A tracked carrier's deck has a rear opening over the motors, and it needs a cover that one person can take off in the field.

Datum: the deck's top surface and its rearmost face. The opening is 380 mm wide and runs from 112 to 40 mm ahead. A 6 mm wide foam seal surrounds it and should end 1.6 mm thick. The deck's flat ends 26 mm ahead, then falls at 45° to 26 mm below. That slope has three M5 threads at mid-height, at the centre and 175 mm either side. Three hooks on the cover's underside, from 109 to 93 mm ahead, hold its front down.

The body is 430 mm wide; the tracks begin 234 mm from the centre line. The hatch ends 161 mm ahead. Screw heads stand 3 mm off the rear face, 42 mm below the deck. Expect rain, mud and a 300 N hand. 100 a year.

The cover is one piece of 2 mm 5052-H32, laser-cut and folded three times: once for the 45° slope and once for each side.

Its slope lies metal to metal on the deck's slope, where the screws pull. Its top then stands 1.6 mm above the deck, which sets the seal's thickness. The holes are 6.5 mm for M5, to absorb errors of folding.

The top starts 132 mm ahead. Skirts 32 mm deep hang 0.8 mm clear of the body and shed water past the seal; 16 mm remain to the tracks. Their front corners are raked back.

A 300 N hand over the 72 mm span makes 5.4 N m. On a strip 100 mm wide that is 81 MPa, against a yield near 190.

A lip 70 mm wide runs 12 mm past the slope for the fingers. It passes above the screw heads on the rear face.

CAD program (FreeCAD, mm):

```python
"""Rear cover, in the vehicle's place: the deck's top is z = 280, its rearmost face y = 272, and ahead is -y."""

import math
import FreeCAD as App
import Part
from FreeCAD import Vector

SIDES = (1, -1)
ALU, ALU_BEND = 2, 2
GASKET_SQUEEZED = 1.6
WIDE_CLEARANCE = {5: 6.5, 6: 7.5}  # between folded or welded pieces
HULL_HALF, DECK_Z = 215, 280
TAIL_Y, TAIL_FACET = 272, 26
COVER_Y, COVER_SKIRT, COVER_RAKE, COVER_PLAY = 140, 32, 32, 0.8
PULL_LIP = (70, 12)
TAIL_SCREWS_X = (-175, 0, 175)
YZ = App.Rotation(Vector(1, 1, 1), 120)
XZ = App.Rotation(Vector(1, 0, 0), 90)
FACET = App.Placement(Vector(0, TAIL_Y - TAIL_FACET / 2, DECK_Z - TAIL_FACET / 2), App.Rotation(Vector(1, 0, 0), -45))
CORNER_R = 3


def offset_line(line, t):
    """The polyline moved t to its left, with mitred corners."""
    ways = [(b - a).normalize() for a, b in zip(line, line[1:])]
    lefts = [Vector(-w.y, w.x, 0) for w in (ways[0], *ways, ways[-1])]
    return [p + (a + b) * (t / (1 + a.dot(b))) for p, a, b in zip(line, lefts, lefts[1:])]


def outline(points, radii=None):
    """A polygon; radii holds one radius for each corner, 0 for a sharp one."""
    corners = []
    befores, afters = points[-1:] + points[:-1], points[1:] + points[:1]
    for before, p, after, radius in zip(befores, points, afters, radii or [0] * len(points)):
        if radius:
            a, b = (before - p).normalize(), (after - p).normalize()
            angle = a.getAngle(b) / 2
            start = p + a * (radius / math.tan(angle))
            end = p + b * (radius / math.tan(angle))
            middle = p + (a + b).normalize() * (radius / math.sin(angle) - radius)
            corners.append((start, middle, end))
        else:
            corners.append((p,))
    edges = []
    for corner, following in zip(corners, corners[1:] + corners[:1]):
        if len(corner) == 3:
            edges.append(Part.Arc(*corner).toShape())
        edges.append(Part.LineSegment(corner[-1], following[0]).toShape())
    return Part.Face(Part.Wire(edges))


def folded(line, t, r):
    """Section of a sheet that lies t to the left of a polyline (negative: to the right), bent at r inside."""
    near, far = [0], [0]
    for a, b, c in zip(line, line[1:], line[2:]):
        hollow_side = (b - a).cross(c - b).z * t > 0
        near.append(r + abs(t) * hollow_side)
        far.append(r + abs(t) * (not hollow_side))
    return outline(line + offset_line(line, t)[::-1], near + [0, 0] + far[:0:-1] + [0])


def both_halves(half):
    return half + [Vector(-p.x, p.y, 0) for p in half[::-1]]


def extruded(face, amount, place):
    """The face, drawn in XY, made amount thick and put in its place."""
    return face.extrude(Vector(0, 0, amount)).transformed(place.toMatrix())


under, half = DECK_Z + GASKET_SQUEEZED, HULL_HALF + COVER_PLAY
fold, foot, flat = TAIL_Y - TAIL_FACET - GASKET_SQUEEZED, under + ALU - COVER_SKIRT, half - ALU_BEND
skirt_end = fold - ALU_BEND * math.tan(math.pi / 8) - 2 * ALU

section = folded([Vector(COVER_Y, under, 0), Vector(fold, under, 0), Vector(TAIL_Y, DECK_Z - TAIL_FACET, 0)], ALU, ALU_BEND)
cover = extruded(section, 2 * flat, App.Placement(Vector(-flat, 0, 0), YZ))

bend = folded(both_halves([Vector(half, under - ALU_BEND - ALU, 0), Vector(half, under, 0)]), -ALU, ALU_BEND)
parts = [extruded(bend, skirt_end - COVER_Y, App.Placement(Vector(0, skirt_end, 0), XZ))]

top = under - ALU_BEND
skirt = [(COVER_Y, top), (skirt_end, top), (skirt_end, top - ALU), (fold + ALU + ALU_BEND, top - ALU), (TAIL_Y, DECK_Z - TAIL_FACET), (TAIL_Y, foot), (COVER_Y + COVER_RAKE, foot), (COVER_Y, top - ALU)]
for side in SIDES:
    x = min(side * half, side * (half + ALU))
    parts.append(extruded(outline([Vector(y, z, 0) for y, z in skirt]), ALU, App.Placement(Vector(x, 0, 0), YZ)))

# a lip to lift it by
lip_x, lip_y = PULL_LIP[0] / 2, TAIL_FACET / math.sqrt(2)
lip = [
    Vector(-lip_x, lip_y - PULL_LIP[1], 0),
    Vector(lip_x, lip_y - PULL_LIP[1], 0),
    Vector(lip_x, lip_y + PULL_LIP[1], 0),
    Vector(-lip_x, lip_y + PULL_LIP[1], 0),
]
parts.append(extruded(outline(lip, [2 * CORNER_R] * 4), ALU, FACET))
cover = cover.multiFuse(parts).removeSplitter()

for x in TAIL_SCREWS_X:
    hole = Part.makeCylinder(WIDE_CLEARANCE[5] / 2, ALU, Vector(x, 0, 0))
    cover = cover.cut(hole.transformed(FACET.toMatrix()))

result = cover
Part.show(result)
```
